A toy robot rolls on two driven wheels, one in each foot; this is the hub that carries the soft tyre. Positions run from the foot's middle plane, positive toward the gearcase.

The axle is a knurled 2 mm steel wire that ends at −2.2 mm. The wheel is pressed on from that end and must find its own depth. The gearcase's bearing boss ends at 5.3 mm, and the wheel must not rub on it.

The tyre is 26 mm outside, 20.2 mm in the bore when free, and 8.8 mm wide. It is stretched on from the side away from the gearcase and lies from 3.8 to −5 mm. It must not creep toward the gearcase. The wheel turns in a window of the sole that reaches from −5.7 to 5.7 mm.

The tyre takes 24 N when a child leans on the robot, and the motor can put 105 mN m into the axle at stall. Make 400,000 a year, on hard, dry floors.

A blind bore settles the depth: 7.2 mm deep from the inner face, so that when the axle bottoms, the face stands at 5 mm, 0.3 mm off the bearing boss. The bore is 1.94 mm, 0.06 mm under the wire, with a lead-in at its mouth. At stall the press fit carries 105 N at 1 mm radius over 45 mm², 2.3 MPa.

Acetal is tough enough to stay tight on the knurl, and the wheel is injection moulded.

The rim is 21 mm, so the tyre is stretched by 0.8 mm and grips it. A flange 23 mm across and 1.2 mm thick stops the tyre on the gearcase side, yet stays 1.5 mm inside the tread. The other side is open, and the rim narrows a little toward it, which helps the tyre on and the wheel out of its mould.

Between hub and rim there is only a 1.5 mm web and a rim of about 1.3 mm, so nothing is thick enough to sink and pull the wheel out of round.

CAD program (build123d, mm):

```python
"""Wheel. z = 0 is the face toward the gearcase, which stands at 5 mm in the foot; z runs away from the gearcase."""

import math
from build123d import *

RIB = 1.2
LEAD_IN = 0.3
RIM_D = 21
WHEEL_W = 10
PIN_D = 2
TIGHT = 0.06
AXLE_FROM = -2.2


def bores(plane, spots, mouth, floor, d):
    """Parallel bores with a lead-in at their mouth."""
    r, deep, way = d / 2, abs(floor - mouth), plane.z_dir * math.copysign(1, floor - mouth)
    profile = [(0, -0.1), (r + LEAD_IN + 0.1, -0.1), (r, LEAD_IN), (r, deep), (0, deep)]
    return [turned(profile, Axis(plane.from_local_coords((u, v, mouth)), way)) for u, v in spots]


def turned(profile, axis=Axis.Z):
    """A body of revolution from points (radius, along the axis)."""
    with BuildPart() as solid:
        with BuildSketch(Plane(axis.position, x_dir=(side := Plane(axis.position, z_dir=axis.direction).x_dir.rotate(Axis((0, 0, 0), axis.direction), 37)), z_dir=side.cross(axis.direction))):
            with BuildLine():
                Polyline(profile, close=True)
            make_face()
        revolve(axis=axis)
    return solid.part


r, floor = RIM_D / 2, WHEEL_W / 2 - AXLE_FROM
with BuildPart() as wheel:
    with BuildSketch(Plane.XZ):
        Polygon((0, 0), (r + 1, 0), (r + 1, RIB), (r, RIB), (r - 0.15, WHEEL_W), (r - 1.3, WHEEL_W), (r - 1.45, 1.5), (2.6, 1.5), (2.5, floor + 1.5), (0, floor + 1.5), align=None)
    revolve(axis=Axis.Z)
    add(bores(Plane.XY, [(0, 0)], 0, floor, PIN_D - TIGHT), mode=Mode.SUBTRACT)

result = wheel.part
```
